When a drone's wing is fitted in the field, its carbon spar has to find a tube inside the pod by feel, and this part leads it in. The spar is a tube of 16 mm outside and 14 mm inside diameter. Pushed home, its end stops 6 mm short of the aircraft's centre plane, and the opposite wing's spar comes just as close from the other side. The receiving tube has a bore of 16.2 mm. The part stays on the spar for good and sees only the knocks of aiming a wing of about 1 kg. With one on each wing, 200 are needed a year.

The part must guide without scratching the receiving tube, so it is nylon, PA12. It is printed from powder, since 200 small rings a year need no mould.

Outside the spar it is a cone 5 long, which keeps 1 mm from the centre plane and so 2 mm from the opposite tip. The cone starts at 12 in diameter, so the spar may be aimed 2 mm off and still enter the 16.2 bore. It ends at 15.8, just under the spar's 16, so its own edge does not catch when the wing is drawn out. On the way in, the spar's square end stands 0.1 proud of the cone, and up to 0.25 where the plug sits to one side in its play, so it could catch on the tube's mouth. The spar's outer edge must therefore be broken by 0.3 before the tip is glued in.

A plug of 13.7 reaches 6 into the spar's 14 bore, with 0.3 play for glue and a small lead-in. The piece is hollow throughout, with a wall of about 1.2 that grows to about 2 at the shoulder, which saves weight and leaves no pocket for powder.

The part in CadQuery (millimetres):

```python
"""Main spar tip. A hollow cone that leads the main (0) or rear (1) spar into its cross tube; z = 0 is the spar's end."""

import cadquery as cq

FIT = 0.1
PLAY = 0.3
SPARS = [(415, 12.5, 16, 600), (505, 10.5, 10, 850)]  # y, height over the underside, diameter, outer end
SPAR_WALL = 1
SPAR_TIP = 5
k = 0

r = SPARS[k][2] / 2
plug = r - SPAR_WALL - PLAY / 2
tip = (
    cq.Workplane("XZ")
    .polyline([
        (r - 3.2, -SPAR_TIP),
        (r - 2, -SPAR_TIP),
        (r - FIT, 0),
        (plug, 0),
        (plug, SPAR_TIP),
        (plug - 0.3, SPAR_TIP + 1),
        (plug - 1.2, SPAR_TIP + 1),
        (plug - 1.2, -1),
    ])
    .close()
    .revolve(360, (0, 0, 0), (0, 1, 0))
)

result = tip
```
